Frame of a 400 W servo motor, 50,000 a year. It stays within 60 mm square, seals to IP65 and runs at 110 °C. Depths run back from the mounting face; x points away from the leads, y up.

- Machine: 50 H7 bore, deeper than the 3 high pilot; four M5 screws on a 70 circle, at 45°.
- Seal 28x5 from -2.8; bearing 35x11 from 3.4, set in retaining compound, then a 1.5 bevelled circlip.
- Stator 55.07x36 from 23.5, tight up to 140 °C; windings stand 6.1 ahead.
- Rear shield at 72: spigot 55.16x3.9; M3 screws at (16.2, 26) and quarter turns; 2.5 dowel at (12.4, 27).
- Lead cover 21x31, on a flat at x=-29, centred at 58: M2 screws ±8 along, ±13 across; socket 6x10.6 at 64.2; M3 earth screw at y=-8.2; 2.5 stator dowel at y=6.7.

Shaft loads: 245 N sideways, 17.5 ahead; 98 N along.

One A380 die casting carries pilot, bearing boss and stator tube, so no joint lies between bearing and stator. At 50,000 a year a die is justified.

The seats are cast with stock and turned. The stator seat is 55.00, a 0.07 shrink fit. At 140 °C aluminium outgrows steel by about 0.065 on that diameter, so at nominal sizes the fit is still just tight.

The outside tapers by 0.6° for the die. That leaves 1.9 mm of wall at the stator's rear end, and, screw holes apart, 1.4 mm at the thinnest place under the lead cover's flat. The body's corners are relieved to a 60.4 circle, because an M5 head 8.5 across reaches in to a radius of 30.75. The flange is 6 thick.

The bearing boss, 41 across, stands in a cored well. Four arc pockets in the pilot take out the thick metal where boss and front wall meet. Notches at the rear corners let a lever lift the shield.

The part in CadQuery (millimetres):

```python
"""Housing. z is 0 on the mounting face and points to the shaft's end, so it is minus the brief's depth."""

import math
import cadquery as cq

FRAME = 60
FLANGE_T = 6
FLANGE_R = 4
FLANGE_BLEND = 0.4  # stays clear of an M5 socket head
BOLT_PCD = 70
BOLT_HOLE = 5.5
PILOT_D = 49.99
PILOT_H = 3
POCKET_ID, POCKET_OD, POCKET_ARC = 34.5, 43, 70
POCKET_DEPTH = 4
SEAM_Z = -72
FLAT_W = 40.2  # of each flat, between the corner reliefs
RELIEF_D = 60.4
LOBE_R, RELIEF_R = 1.7, 1.5
BODY_DRAFT = 0.6
PRY_R, PRY_W = 30, 2  # a notch in one lobe of each corner, to lever the shield off
TIE_AT = (16.2, 26)  # the shield screw, in the corner's other lobe
TIE_TAP, TIE_DRILL = 6.5, 8
DOWEL_DRILL = 2.35
DOWEL_SEAT = 2.48
SHIELD_DOWEL_AT = (12.4, 27)
SHIELD_DOWEL_IN = 3.5
SHIELD_DOWEL_DRILLED = 4.2
STATOR_DOWEL_Y = 6.7
STOCK = 0.5  # on cast faces that are machined
LEAD_IN = 0.5
END_WALL_Z = -3.5
BOSS_D, BOSS_Z = 41, -17.2  # front bearing boss
SHOULDER_D = 53.6  # the stator stops on it
SPIGOT_BORE = 55.2
RIB_D = 25  # between seal and bearing
CORE_DRAFT, BORE_DRAFT = 2.5, 1
CAST_R = 0.55  # in the floors of cast pockets
FRONT_OD = 35
FRONT_W = 11
FRONT_Z = -3.4
BEARING_FIT = 0.005  # front seat K6; at 110 C it is some 0.025 loose, and the retaining compound holds the bearing
FRONT_SEAT = FRONT_OD - BEARING_FIT
BORE_CLIP_T = 1.5
BORE_CLIP_BEVEL = 15
BORE_CLIP_GROOVE, BORE_CLIP_RELIEF = 37.4, 0.2  # the groove begins under the bearing, so that the ring bears on that alone
BORE_CLIP_Z = FRONT_Z - FRONT_W - BORE_CLIP_T
SEAL_OD, SEAL_W = 28, 5
SEAL_Z = 2.8
SHEET_T = 0.5
SHEETS = 72  # as a rule: the stator is stacked to height, within half a sheet
STACK = SHEETS * SHEET_T
STACK_Z = -23.5
STACK_END = STACK_Z - STACK
STATOR_SEAT = 55
M3 = 3
M3_DRILL = 2.5
LEAD_Z = -58
SEAT_X = -29
FOOT_L = 21
FOOT_W = 31
FOOT_SCREW_AT = (8, 13)
M2 = 2
M2_DRILL = 1.6
M2_TAP_DEPTH = 3
M2_DRILL_DEPTH = 3.6
WINDOW_Z, WINDOW_L, WINDOW_W, WINDOW_R = -64.2, 6, 10.6, 1.6  # for the stator socket
EARTH_Y = -8.2


def tan(angle):
    return math.tan(math.radians(angle))


def polar(radius, angle):
    return radius * math.cos(math.radians(angle)), radius * math.sin(math.radians(angle))


def leadward(x, z):
    """A sketch plane that faces the lead side, with its x toward the shaft's end."""
    return cq.Plane(origin=(x, 0, z), xDir=(0, 0, 1), normal=(-1, 0, 0))


def section(*points):
    """A half section through the axis, from (radius, z) corners; a third number rounds that corner."""
    half = cq.Wire.makePolygon([cq.Vector(p[0], 0, p[1]) for p in points], close=True)
    for p in points:
        if len(p) > 2:
            corner = min(half.Vertices(), key=lambda v: math.hypot(v.X - p[0], v.Z - p[1]))
            half = half.fillet2D(p[2], [corner])
    return cq.Workplane("XZ").add(half).toPending()


def quarters(x, y):
    return [(x, y), (-y, x), (-x, -y), (y, -x)]


def corners(x, y):
    return [(x, y), (-x, y), (-x, -y), (x, -y)]


def body_outline(inset=0.0):
    """Four flats, with the corners relieved for the mounting bolts."""
    side, flat, relief = FRAME / 2 - inset, FLAT_W / 2 - inset, RELIEF_D / 2 - inset
    step = math.sqrt(relief**2 - flat**2)
    middle = relief / math.sqrt(2)
    path = cq.Workplane("XY").moveTo(side, -flat)
    for a, b, c, d, e in zip(quarters(side, flat), quarters(step, flat), quarters(middle, middle),
                             quarters(flat, step), quarters(flat, side)):
        path = path.lineTo(*a).lineTo(*b).threePointArc(c, d).lineTo(*e)
    outline = path.close().val()
    outline = outline.fillet2D(LOBE_R - inset, [v for v in outline.Vertices() if math.hypot(v.X, v.Y) > RELIEF_D / 2 + 1])
    return outline.fillet2D(RELIEF_R + inset, [v for v in outline.Vertices() if math.hypot(v.X, v.Y) < relief + 0.01])


def flange_outline(inset=0.0):
    outline = cq.Workplane("XY").rect(FRAME - 2 * inset, FRAME - 2 * inset).val()
    return outline.fillet2D(FLANGE_R - inset, outline.Vertices())


def pocket_outline(inset=0.0):
    """The arc pocket on +x, at the cast face of the pilot."""
    lean = STOCK * tan(5)
    inner, outer = POCKET_ID / 2 - lean + inset, POCKET_OD / 2 + lean - inset
    a, b = [POCKET_ARC / 2 - math.degrees(math.asin(inset / r)) for r in (inner, outer)]
    outline = (
        cq.Workplane("XY")
        .moveTo(*polar(inner, -a))
        .lineTo(*polar(outer, -b))
        .threePointArc((outer, 0), polar(outer, b))
        .lineTo(*polar(inner, a))
        .threePointArc((inner, 0), polar(inner, -a))
        .close()
        .val()
    )
    return outline.fillet2D(1 - inset, outline.Vertices())


def drafted(outline, z, depth, draft):
    """A solid from z toward the rear, that narrows by the draft."""
    end = outline(depth * tan(draft)).moved(cq.Location((0, 0, -depth)))
    return cq.Workplane(obj=cq.Solid.makeLoft([outline(), end])).translate((0, 0, z))


def housing_well():
    """The cored well round the bearing boss, from the boss's end to the mouth of the bore."""
    bore_mouth = STATOR_SEAT / 2 - 0.25
    bore_end = bore_mouth - (STACK_Z - SEAM_Z) * tan(BORE_DRAFT)
    return [(BOSS_D / 2, BOSS_Z, 1.2), (BOSS_D / 2 + (END_WALL_Z - BOSS_Z) * tan(CORE_DRAFT), END_WALL_Z, 1.5),
            (bore_end - (END_WALL_Z - STACK_Z) * tan(CORE_DRAFT), END_WALL_Z, 1.5), (bore_end, STACK_Z), (bore_mouth, SEAM_Z - STOCK)]


def housing_casting():
    """The housing as it leaves the die: one half forms the pilot, the other the outside and the bore."""
    seat = FRONT_OD / 2 - 0.3
    # the body blends into the back of the flange
    reach = FRAME / 2 + 1
    casting = (
        cq.Workplane("XY")
        .box(2 * FRAME, 2 * FRAME, FLANGE_T)
        .translate((0, 0, -FLANGE_T / 2))
        .union(drafted(body_outline, 0, -SEAM_Z + STOCK, BODY_DRAFT))
        .edges(cq.selectors.BoxSelector((-reach, -reach, -FLANGE_T - 0.1), (reach, reach, -FLANGE_T + 0.1)))
        .fillet(FLANGE_BLEND)
        .intersect(drafted(flange_outline, 0, -SEAM_Z + STOCK, BODY_DRAFT))
        .union(cq.Workplane("XY").add(flange_outline()).toPending().extrude(STOCK))
        .union(section((0, STOCK), (PILOT_D / 2 + STOCK + 0.1, STOCK), (PILOT_D / 2 + STOCK - 0.1, PILOT_H + STOCK), (0, PILOT_H + STOCK)).revolve())
    )
    # cored bore, with the well round the bearing boss
    room = section((0, PILOT_H + STOCK), (SEAL_OD / 2 - 0.3, PILOT_H + STOCK), (SEAL_OD / 2 - 0.7, SEAL_Z - SEAL_W + STOCK, 0.8), (RIB_D / 2 - STOCK, SEAL_Z - SEAL_W + STOCK),
                   (RIB_D / 2 - 0.3, FRONT_Z - STOCK), (seat - (FRONT_Z - BOSS_Z) * tan(CORE_DRAFT), FRONT_Z - STOCK, 1), (seat, BOSS_Z), *housing_well(), (0, SEAM_Z - STOCK))
    casting = casting.cut(room.revolve())
    # arc pockets in the pilot
    pocket = drafted(pocket_outline, PILOT_H + STOCK, POCKET_DEPTH + STOCK, 5).faces("<Z").edges().fillet(CAST_R)
    for angle in (0, 90, 180, 270):
        casting = casting.cut(pocket.rotate((0, 0, 0), (0, 0, 1), angle))
    # pry notches
    notch = cq.Workplane("XY").box(8, 13, PRY_W + STOCK, centered=False).translate((PRY_R, -14, SEAM_Z - STOCK))
    for angle in (45, 135, 225, 315):
        casting = casting.cut(notch.rotate((0, 0, 0), (0, 0, 1), angle))
    return casting


def housing_front_profile():
    """Seal bore, from its mouth inward."""
    return [(SEAL_OD / 2 + 0.25, PILOT_H), (SEAL_OD / 2, PILOT_H - 0.7), (SEAL_OD / 2, SEAL_Z - SEAL_W), (RIB_D / 2, SEAL_Z - SEAL_W)]


def housing_rear_profile():
    """Spigot bore and stator seat, then the bearing seat, from the rear inward."""
    stator = [(SPIGOT_BORE / 2 + 0.3, SEAM_Z), (SPIGOT_BORE / 2, SEAM_Z + 0.8), (SPIGOT_BORE / 2, STACK_END - 1.5), (STATOR_SEAT / 2, STACK_END - 0.5),
              (STATOR_SEAT / 2, STACK_Z), (SHOULDER_D / 2, STACK_Z), (SHOULDER_D / 2, STACK_Z + 5.3), (SHOULDER_D / 2 - 0.7, STACK_Z + 6)]
    bearing = [(FRONT_SEAT / 2 + LEAD_IN, BOSS_Z), (FRONT_SEAT / 2, BOSS_Z + LEAD_IN), (FRONT_SEAT / 2, FRONT_Z), (RIB_D / 2, FRONT_Z), (RIB_D / 2, SEAL_Z - SEAL_W)]
    return stator, bearing


def bore_clip_flank(radius):
    """The z of the bevel that ring and groove share."""
    return BORE_CLIP_Z + (radius - FRONT_OD / 2) * tan(BORE_CLIP_BEVEL)


def drilled(seat, seat_depth, d, depth):
    """A blind hole along -z that ends in the drill's point, with a wider thread or seat at its mouth."""
    return section((0, 0), (seat / 2, 0), (seat / 2, -seat_depth), (d / 2, -seat_depth), (d / 2, -depth),
                   (0, -depth - d / 2 / tan(59))).revolve().val()


stator, bearing = housing_rear_profile()
housing = housing_casting()
# mounting face, pilot and seal bore
housing = housing.cut(
    section((FRAME, 0), (PILOT_D / 2, 0), (PILOT_D / 2, PILOT_H - LEAD_IN), (PILOT_D / 2 - LEAD_IN, PILOT_H), *housing_front_profile(),
            (0, SEAL_Z - SEAL_W), (0, 2 * PILOT_H), (FRAME, 2 * PILOT_H)).revolve()
)
# rear face, stator seat, bearing seat and circlip groove
housing = housing.cut(
    section((0, SEAM_Z - 1), (FRAME, SEAM_Z - 1), (FRAME, SEAM_Z), *stator, (BOSS_D / 2 + 2, stator[-1][1]), (BOSS_D / 2 + 2, BOSS_Z - 1),
            (bearing[0][0] + 1, BOSS_Z - 1), *bearing, (0, SEAL_Z - SEAL_W)).revolve()
)
front = FRONT_Z - FRONT_W + BORE_CLIP_RELIEF
housing = housing.cut(
    section((FRONT_OD / 2 - 1, front), (BORE_CLIP_GROOVE / 2, front),
            *[(r, bore_clip_flank(r)) for r in (BORE_CLIP_GROOVE / 2, FRONT_OD / 2 - 1)]).revolve()
)
housing = housing.cut(
    cq.Workplane("XY", origin=(0, 0, -FLANGE_T - 1))
    .polarArray(BOLT_PCD / 2, 45, 360, 4)
    .circle(BOLT_HOLE / 2)
    .extrude(2 * FLANGE_T + 2)
)
tie_hole = drilled(M3, TIE_TAP, M3_DRILL, TIE_DRILL).rotate(cq.Vector(0, 0, 0), cq.Vector(1, 0, 0), 180)
for x, y in quarters(*TIE_AT):
    housing = housing.cut(cq.Workplane(obj=tie_hole.translate(cq.Vector(x, y, SEAM_Z))))
dowel_hole = drilled(DOWEL_SEAT, SHIELD_DOWEL_IN, DOWEL_DRILL, SHIELD_DOWEL_DRILLED).rotate(cq.Vector(0, 0, 0), cq.Vector(1, 0, 0), 180)
housing = housing.cut(cq.Workplane(obj=dowel_hole.translate(cq.Vector(*SHIELD_DOWEL_AT, SEAM_Z))))
# seat, window and screw holes of the lead cover
housing = housing.cut(
    cq.Workplane(leadward(SEAT_X, LEAD_Z)).rect(FOOT_L + 1, FOOT_W + 1).extrude(2).edges("|X").fillet(3)
)
housing = housing.cut(
    cq.Workplane(leadward(SEAT_X, WINDOW_Z)).rect(WINDOW_L, WINDOW_W).extrude(-4).edges("|X").fillet(WINDOW_R)
)
foot_hole = drilled(M2, M2_TAP_DEPTH, M2_DRILL, M2_DRILL_DEPTH)
housing = housing.cut(
    cq.Workplane(leadward(SEAT_X, LEAD_Z))
    .pushPoints(corners(*FOOT_SCREW_AT))
    .eachpoint(lambda loc: foot_hole.moved(loc), True)
)
for y, d in ((STATOR_DOWEL_Y, DOWEL_SEAT), (EARTH_Y, M3)):
    housing = housing.cut(cq.Workplane(leadward(SEAT_X, LEAD_Z)).center(0, y).circle(d / 2).extrude(-4))

result = housing
```
